A small swinging pull for the ash drawer of a barbecue, 30,000 a year. It hinges in a sheet-metal sleeve on the drawer's front, 54 mm wide with a 4 mm bore. The sleeve is open at the top until the plate it belongs to is screwed to the drawer, so the pull can be laid in ready made.

Take the middle of the sleeve's axis as the datum. A screw head 8 mm across sits 43 mm to either side and 1 mm lower, and the pull has to swing clear of both. When not in use it should hang flat.

The drawer with its ash weighs about 1 kg; allow a 20 N tug. Fingertips must get behind it. It is seen from the front and gets wet.

Bent wire gives hinge pin and handle in one piece. I use 3.5 mm S355 wire, which turns freely in the 4 mm sleeve, and chrome it for looks and rust.

The loop is a rectangle, 66 x 15 mm on the wire's axis with 5 mm corner radii. That leaves 56 mm of straight wire for the 54 mm sleeve. Its sides reach 34.75 mm from the middle, about 4 mm short of the screw heads. Below the sleeve there is some 10 mm of opening for the fingertips.

A 20 N tug at the middle of the long side gives at most 20 x 66 / 4 = 330 N mm, or 78 MPa.

The wire's two ends meet in the middle of the hinged side. There the sleeve hides them and keeps them in line, so they need no weld.

CAD program (CadQuery, mm):

```python
"""Bail."""

import cadquery as cq

BAIL_D, BAIL_W, BAIL_H, BAIL_R = 3.5, 66, 15, 5
BUTT_GAP = 0.2  # the wire's ends meet without a weld, but are drawn this far apart


def ring_path(x, y0, y1, r, joint=0):
    """A closed frame whose ends are butted in its y1 side."""
    return (
        cq.Workplane("XY")
        .moveTo(joint + BUTT_GAP / 2, y1)
        .lineTo(x - r, y1)
        .tangentArcPoint((x, y1 - r), relative=False)
        .lineTo(x, y0 + r)
        .tangentArcPoint((x - r, y0), relative=False)
        .lineTo(-x + r, y0)
        .tangentArcPoint((-x, y0 + r), relative=False)
        .lineTo(-x, y1 - r)
        .tangentArcPoint((-x + r, y1), relative=False)
        .lineTo(joint - BUTT_GAP / 2, y1)
    )


BAIL_PATH = ring_path(BAIL_W / 2, -BAIL_H, 0, BAIL_R)

result = (
    cq.Workplane("YZ", origin=(BUTT_GAP / 2, 0, 0))
    .circle(BAIL_D / 2)
    .sweep(BAIL_PATH)
)
```
